A belt drive on a small bench machine needs its outer side closed, so that nobody touches the belt from there. A rim of 1.5 mm mild steel strip already runs over the drive. Your part fills the rim's open left side and stays in it for good.

Measure from the foot of the rim's outer front face, y to the rear and z up from the base. Inside, the rim runs from y 1.5 to 275.5. Its top lies at z 154.4 in front and falls evenly to 142.5 at the rear; both upper corners have an inside radius of 28.5.

Two spindles end 26 mm inside the rim's left edge, at y 22.5, z 54.5 and 87. The upper one hangs in a swinging arm: it stands at z 87 with new wheels set 0.5 apart, sinks to about 82 as they wear, and rises to about 93 when the gap screw opens them fully. The screw can bring it back to 87 at any wear. To change a wheel, the user holds either one with a 5 mm hexagon key from outside. Expect knocks, but no steady load. 500 a year.

This is a flat closing panel that must join a mild steel rim permanently. The same 1.5 mm DC01 sheet welds to it without a thickness step, and one powder coat then covers both.

The laser cuts everything in one pass, and there are no bends. The outline follows the rim's inside: 274 long, with the falling top and corners of 28.5. The plate sits flush with the rim's left edge, so the welds can lie inside, out of sight.

Two 8 mm holes face the spindles. A 5 mm hexagon key measures 5.8 over its corners, so it has about 1.1 of play all round. At the upper hole that holds only while the spindle stands at z 87. With worn wheels it lies up to 5 lower, and with the gap wide open 6.4 higher, and the key won't go in. The user must then first turn the gap screw until the spindle's end shows in the middle of the hole, and the manual has to say so. The holes stay small, and the belt behind them remains covered.

CAD program (CadQuery, mm):

```python
"""Belt guard plate. Sits inside the rim, flush with its left edge."""

import math
import cadquery as cq

FOOT_H = 10
BASE_D = 330
BASE_T = 8
DECK = FOOT_H + BASE_T
GUARD_T = 1.5
GUARD_FRONT = 26.5
GUARD_L = BASE_D - 2 * GUARD_FRONT
GUARD_H, GUARD_FALL, GUARD_R = 156, 2.5, 30         # height over the front face; the top falls rearward, degrees
KEY_HOLE = 8                                        # in the plate, in line with each spindle
SPINDLE_Y, SPINDLE_H = 49, 54.5
WHEEL_D = 32
GAP = 0.5                                           # between the wheels, as set; the screw opens it to 6.9
CENTRES = WHEEL_D + GAP
LOWER_Z = DECK + SPINDLE_H
UPPER_Z = LOWER_Z + CENTRES


def guard_outline(inset):
    """The belt guard's side, from the foot of its front face."""
    slope, drop = math.tan(math.radians(GUARD_FALL)), inset / math.cos(math.radians(GUARD_FALL))
    return (
        cq.Sketch()
        .polygon([
            (inset, 0),
            (GUARD_L - inset, 0),
            (GUARD_L - inset, GUARD_H - drop - (GUARD_L - inset) * slope),
            (inset, GUARD_H - drop - inset * slope),
            (inset, 0),
        ])
        .vertices("not <Y")
        .fillet(GUARD_R - inset)
        .reset()
    )


def guard_plate_outline():
    return (
        guard_outline(GUARD_T)
        .push([(SPINDLE_Y - GUARD_FRONT, z - DECK) for z in (LOWER_Z, UPPER_Z)])
        .circle(KEY_HOLE / 2, mode="s")
        .reset()
    )


plate = cq.Workplane("YZ").placeSketch(guard_plate_outline()).extrude(GUARD_T)

result = plate
```
